A canopy door, 799 wide and 880 high, is folded from 1.5 steel sheet, and its two sides end in 18 wide returns on which a sponge seal is glued; the top and bottom flanges have no returns, so the seal needs a support there. The support must lie level with the returns' face and with the flanges' bare edges, in the 763 between the returns. The seal is 13 wide, runs from 4 to 17 inside the door's top and bottom edges and is squeezed by 1.5 when the door shuts, while the door's foam lining begins 19.5 inside those edges; each of two doors needs two supports, 4,800 a year in all, and they stand in the rain.

The seal needs an even seat all round, and at top and bottom there is only a 1.5 wide sheet edge, which ends 2.5 short of it. A flat strip welded inside each flange completes the seat. It is laser-cut from 1.5 DC01, the door's own gauge, so its two faces line up with those of the returns, and it is powder-coated with the door.

The strip is 16.5 wide. With the flange's 1.5 the seat reaches 18 inside the door's edge, as the side returns do. The seal ends at 17, so it is carried over its whole width, and 1.5 remains to the foam.

It is 761 long, which leaves 1 to each return. Four bends, each true to about 0.2, can bring the returns 0.8 closer together, and a strip with only 0.2 at each end would then be up to 0.4 too long. This one still has 0.6 at each end. The sponge bridges the gaps, and the sealer that fills the door's seams closes them.

It has no bends or holes: the flange holds it along its full length, and the seal is glued on. But the lower strip makes a gutter 16.5 deep of the door's foot, and without a drain, water that gets into the door can't leave it. The door's designer is asked for two drain holes of 8 in the flange that hangs lower, 40 from its ends and 14 from the door's outer face, which leaves 7 between hole and strip. The upper flange stays whole, since rain can lie on it. The two doors are one shape, hung opposite ways up, so their holes go in opposite flanges. One blank still serves both, since its upper and lower halves are otherwise alike: for the second door it is turned over before it is folded. The model shows neither the flange nor its drain holes.

CAD program (FreeCAD, mm):

```python
"""Door ledge.

x runs from the hinge seam, 1.5 outside the door's edge, and y inward from the door's outer face.
z = 0 is the strip's own middle, which lies 9.75 inside the door's top or bottom edge.
"""

import FreeCAD as App
import Part
from FreeCAD import Vector

SKIN = 1.5
FOAM = 25
HINGE_SEAM = 499
LATCH_SEAM = 1301
GAP = 1.5
DOOR_DEPTH = SKIN + FOAM
DOOR_RETURN = 18
END_GAP = 1  # to each return; the door's bends can take 0.4 of it
DOOR_WIDTH = LATCH_SEAM - HINGE_SEAM


def centred(size, mid=0):
    return mid - size / 2, mid + size / 2


def grown(span, by):
    return span[0] - by, span[1] + by


def block(xs, ys, zs):
    """A box between limits."""
    return Part.makeBox(xs[1] - xs[0], ys[1] - ys[0], zs[1] - zs[0], Vector(xs[0], ys[0], zs[0]))


ledge = block(grown((0, DOOR_WIDTH), -GAP - DOOR_RETURN - END_GAP), (DOOR_DEPTH - SKIN, DOOR_DEPTH), centred(DOOR_RETURN - SKIN))

result = ledge
Part.show(result)
```
